This piece joins a soft forearm to its two-axis wrist. Heights are from the wrist's centre toward the forearm.

Below, a cross turns in it on an axis 12 mm up, 60° either way. The cross's disc, 42 mm across and 4 mm thick, has its middle at height zero. The cross's ears end 13 mm either side of the middle, and the two 4.7 mm pivots have 7 mm hexagon heads. Above comes the forearm, an air-filled cloth link at 1.3 bar. Its 36 mm wide, 0.8 mm thick tab starts at 32 mm and is held at 38 mm by a 20 × 10 mm bar with two M3 screws, 10 mm apart. Its body grows from 28.5 mm radius at 55 mm to 34 mm at 95 mm, with 7 mm seams at both sides. The tab's plane is turned 15° from the axis.

Three air fans of cloth, 86 mm wide and 120° apart, push on the outside. Their end faces start 27 mm from the centre line at height zero and lean out 8°. Each fan has a 12 × 30 × 2 mm shoe, 50 mm along that face, which must not slide. Peak torque is 4.5 N m. Two a year.

The tab is limp, so the wrist's 4.5 N m must reach the link through its round body. At 28.5 mm radius the link would wrinkle at π/2 × 0.13 × 28.5³ = 4.7 N m, which is too close. At 34 mm it bears 8.0 N m. So the support follows the link out to 95 mm.

A 3 mm cup wall stands on a 5 mm floor and closes round the link up to 68 mm. From there three pads, 30 mm wide, carry on alone. Their outer faces lean 8° for the fans, and each has a pocket 2 mm deep with 1.2 mm of play for the shoe.

Two ears under the floor, from 13.4 to 19 mm, straddle the cross, with hexagonal pockets that keep the pivots from turning. At 60° the floor clears the disc's rim by 14 − (21 × sin 60° − 10 × cos 60°) = 0.8 mm. Inside, a 4.5 mm lug takes the tab on two threaded inserts. A window lets the bar in, and round holes opposite let the hot iron reach the inserts. Slits clear the seams.

One slit runs up through a pad, about 10 mm from its middle. If it ended just clear of the seam, it would leave a film of at most 0.35 mm in the pad's face, too thin to print whole. So the slits go 1 mm further out, and this one runs at least 0.6 mm beyond the face and is open. Sharp long edges on the pads would chafe the link's cloth inside and the fans' outside: they have a 2 mm round outside and a 1.5 mm round inside, where 2 mm would run past the cup's wall. The cup's inner rim between the pads would chafe too, and has a 1 mm round. Two rims are rounded by 0.5 mm with a scraper after printing: the open slit's in the pad's face, and that of one of the iron's holes, where it cuts through a pad's long edge.

Cup, lug, ears and slanted pockets in one piece, twice a year, suit printed PA12.

The part in build123d (millimetres):

```python
"""Upper hub."""

import functools
import math
from collections import namedtuple
from build123d import *

WRIST_CLOCK = 15
CROSS_HALF = 12  # from the wrist's centre to each of its axes
WALL = 0.4
LINK_R = 34
LINK_SEAM = 7
Nose = namedtuple("Nose", "runs tab half holes hole_at facet held taper screw", defaults=(0, 3))
NECK_FROM, NECK_HALF, NECK_HOLES, NECK_HOLE_AT, NECK_WELD, CUP_FROM = 32, 18, (-5, 5), 38, 45, 55


def neck(cone, r, cup_to):
    """A link's end in a wrist hub: gathered at its tab, and then a cone that has the link's full radius where the hub's pads end"""
    runs = [[(NECK_WELD, NECK_HALF, 0), (NECK_WELD + 0.5, cone - 7, 0.55 * cone), (CUP_FROM - 6, cone - 2, cone - 2), (CUP_FROM, cone, cone)],
            [(CUP_FROM + (cup_to - CUP_FROM) * k / 3, *[cone + (r - cone) * k / 3] * 2) for k in range(4)]]
    return Nose(runs, NECK_FROM, NECK_HALF, NECK_HOLES, NECK_HOLE_AT, None, cup_to)


FORE_NECK = neck(28.5, LINK_R, 95)
WRIST_FOLD, PAD_ANGLES = 27, {1: 8, -1: 14}  # the wrist stacks fold this far from the centre line, and end on the upper (1) and lower (-1) hub's pads at these angles
ACCESS_D = 7
PIN_D = 5
PIN_HEAD = 7
PIN_HEAD_T = 1.5
HEAD_PLAY = 0.4  # a pin's hexagon head lies in a pocket, so that it doesn't turn; its clip keeps it in
LEAF_HALF = 37
INSERT_D = 4
LUG_T = 4.5
NECK_BAR_HALF = 10
NECK_BAR_HIGH = 10
HUB_EAR = (13.4, 19)
WRIST_EAR_R = 5.5
WRIST_EAR_HIGH = 7
WRIST_BAR_HALF = 3.5
HUB_FLOOR, HUB_FLOOR_T, HUB_BLEND, CUP_T, CUP_RING, CUP_PLAY, PAD_WIDE = NECK_FROM - 1, 5, 2, 3, 68, 0.3, 30
SHOE_WIDE, SHOE_LONG, SHOE_T, SHOE_AT, SHOE_PLAY = 12, 30, 2, 50, 1.2
PAD_ROUND, RIM_ROUND = 1.5, 1  # for the link's cloth: on the pads' inner long edges, and on the cup's inner rim
SLIT_PAST = 1  # the slits run on by this, so that the one in a pad is open through its face
HAIR = 0.05  # keeps faces that would coincide apart


def sine(degrees):
    return math.sin(math.radians(degrees))


def cosine(degrees):
    return math.cos(math.radians(degrees))


UP = (Align.CENTER, Align.CENTER, Align.MIN)
DOWN = (Align.CENTER, Align.CENTER, Align.MAX)


def pin_seats(half):
    """The frames under the heads of the two pins on the axis X."""
    return [Rot(0, side, 0) * Pos(0, 0, half) for side in (-90, 90)]


def head_pockets(half):
    with BuildPart() as pockets:
        with BuildSketch(*map(Plane, pin_seats(half))):
            RegularPolygon((PIN_HEAD + HEAD_PLAY) / 2, 6, major_radius=False)
        extrude(amount=LEAF_HALF)
    return pockets.part


@functools.cache
def yoke(ear, base, mouth):
    """A bar with two ears on the axis X; the bar's back lies base above the axis, and the bores begin mouth from the middle."""
    with BuildPart() as part:
        with Locations((0, 0, WRIST_EAR_HIGH)):
            Box(2 * ear[1], 2 * WRIST_BAR_HALF, base - WRIST_EAR_HIGH, align=UP)
        with BuildSketch(Plane.YZ.offset(ear[0]), Plane.YZ.offset(-ear[1])):
            Circle(WRIST_EAR_R)
            Polygon((-5, 3), (5, 3), (WRIST_BAR_HALF, WRIST_EAR_HIGH), (-WRIST_BAR_HALF, WRIST_EAR_HIGH), align=None)
            Circle(PIN_D / 2, mode=Mode.SUBTRACT)
        extrude(amount=ear[1] - ear[0])
        add(head_pockets(mouth), mode=Mode.SUBTRACT)
        with Locations(*pin_seats(mouth)):
            Cone(PIN_D / 2, PIN_D / 2 + 0.4, 0.4, align=DOWN, mode=Mode.SUBTRACT)
    return part.part


PITCH_AXIS = Pos(0, 0, CROSS_HALF)


def pad_plane(turn, way):
    """The face on which a wrist stack ends: on the upper hub (way 1) or on the lower (-1)."""
    return Plane(Rot(0, 0, turn) * Plane((0, -WRIST_FOLD, 0), x_dir=(1, 0, 0), z_dir=(0, -cosine(PAD_ANGLES[way]), -way * sine(PAD_ANGLES[way]))).location)


def shoe_seat(turn, way):
    """The floor of the pocket in a pad, in which a stack's shoe lies."""
    return pad_plane(turn, way).location * Pos(0, way * SHOE_AT, -SHOE_T)


UPPER_CLAMP = Rot(0, 0, 180 - WRIST_CLOCK)
STACK_TURNS, HUB_SEAT = (0, 120, 240), HUB_EAR[1] - PIN_HEAD_T
axis = PITCH_AXIS
clamp = UPPER_CLAMP
nose = FORE_NECK
way = 1

base, lug_top = HUB_FLOOR - HUB_FLOOR_T, NECK_HOLE_AT + NECK_BAR_HIGH / 2
(_, cone, _), (_, full, _) = nose.runs[-1][0], nose.runs[-1][-1]

def bore(z):
    return cone + CUP_PLAY + (full - cone) * (z - CUP_FROM) / (nose.held - CUP_FROM)
def pad_side(low, high, out=0):
    """A pad seen from the side, from the centre line to its leaning face; out sets the face further out."""
    return [(-r, way * z) for r, z in ((0, high), *((WRIST_FOLD + out + z * math.tan(math.radians(PAD_ANGLES[way])), z) for z in (high, low)), (0, low))]


low, high = base - 5, nose.held + 5
with BuildPart() as pad:  # its long edges are rounded while it is a bar, too long at both ends
    with BuildSketch(Plane.YZ.offset(-PAD_WIDE / 2)):
        Polygon(*pad_side(low, high), align=None)
    extrude(amount=PAD_WIDE)
    fillet(pad.faces().sort_by(Axis.Y)[0].edges().sort_by(SortBy.LENGTH)[-2:], HUB_BLEND)
    with Locations((0, 0, low)):
        Cone(bore(low) + HAIR, bore(high) + HAIR, high - low, align=UP, mode=Mode.SUBTRACT)
    fillet(pad.faces().filter_by(GeomType.CONE)[0].edges().sort_by(SortBy.LENGTH)[-2:], PAD_ROUND)
    with BuildSketch(Plane.YZ.offset(-PAD_WIDE)) as ends:  # then it is cut to length, with rounded ends
        Polygon(*pad_side(base, nose.held, HAIR), align=None)
        fillet(ends.vertices().sort_by(Axis.X)[:2], HUB_BLEND)
    extrude(amount=2 * PAD_WIDE, mode=Mode.INTERSECT)
    with Locations((0, 0, nose.held - 2)):  # the mouth widens for the link
        Cone(bore(nose.held - 2), bore(nose.held) + 1, 2, align=UP, mode=Mode.SUBTRACT)

with BuildPart() as part:
    with Locations(clamp * Pos(0, 0, base)):
        Cone(bore(base) + CUP_T, bore(CUP_RING) + CUP_T, CUP_RING - base, align=UP)
    with BuildSketch(Plane(clamp * Plane.XZ.location)) as room:
        Polygon((0, HUB_FLOOR), (bore(HUB_FLOOR), HUB_FLOOR), (bore(nose.held), nose.held), (0, nose.held), align=None)
        fillet(room.vertices().group_by(Axis.Y)[0].sort_by(Axis.X)[-1], HUB_BLEND)
    revolve(axis=Axis.Z, mode=Mode.SUBTRACT)
    fillet(part.faces().sort_by(Axis.Z)[-1].inner_wires()[0].edges(), RIM_ROUND)
    with Locations(*[Rot(0, 0, turn) for turn in STACK_TURNS]):
        add(pad.part)
    with BuildSketch(Plane(clamp * Plane.XZ.location)):  # slits for the link's seams; one is open through a pad's face, where its rims are scraped round after printing
        edge = [(NECK_HALF, NECK_WELD - LINK_SEAM - CUP_PLAY), (bore(NECK_WELD), NECK_WELD), (bore(nose.held + 1), nose.held + 1)]
        Polygon(*[(side * (r + LINK_SEAM + CUP_PLAY + SLIT_PAST), z) for side in (1, -1) for r, z in edge[::side]], align=None)
    extrude(amount=WALL + CUP_PLAY, both=True, mode=Mode.SUBTRACT)
    with BuildSketch(Plane(clamp * Pos(0, 0, NECK_HOLE_AT) * Plane.XZ.location)):  # a window for the bar and its screws
        RectangleRounded(2 * NECK_BAR_HALF + 1, NECK_BAR_HIGH + 1, 2.5)
    extrude(amount=2 * full, mode=Mode.SUBTRACT)
    with BuildSketch(Plane(clamp * Plane.YZ.location)):  # the lug, with a foot
        Polygon((WALL, HUB_FLOOR), (WALL + 2 * LUG_T, HUB_FLOOR), (WALL + LUG_T, NECK_HOLE_AT - ACCESS_D / 2 - 0.5), (WALL + LUG_T, lug_top), (WALL, lug_top), align=None)
    extrude(amount=NECK_HALF, both=True)
    with Locations(axis):
        add(yoke(HUB_EAR, HUB_FLOOR - CROSS_HALF - 1, HUB_SEAT))
    underside = min(part.faces().filter_by(Plane.XY), key=lambda face: abs(way * face.center().Z - base))
    fillet(underside.inner_wires()[0].edges(), HUB_BLEND)
    with Locations(*[clamp * Pos(x, WALL + LUG_T, NECK_HOLE_AT) * Rot(-90, 0, 0) for x in NECK_HOLES]):  # the inserts' seats, and the iron's way to them; the rim on a pad's long edge is scraped round too
        Cylinder(INSERT_D / 2, LUG_T, align=DOWN, mode=Mode.SUBTRACT)
        Cylinder(ACCESS_D / 2, 2 * full, align=UP, mode=Mode.SUBTRACT)
    with Locations(*[shoe_seat(turn, way) for turn in STACK_TURNS]):
        Box(SHOE_WIDE + SHOE_PLAY, SHOE_LONG + SHOE_PLAY, 2 * SHOE_T, align=UP, mode=Mode.SUBTRACT)

result = part.part
```
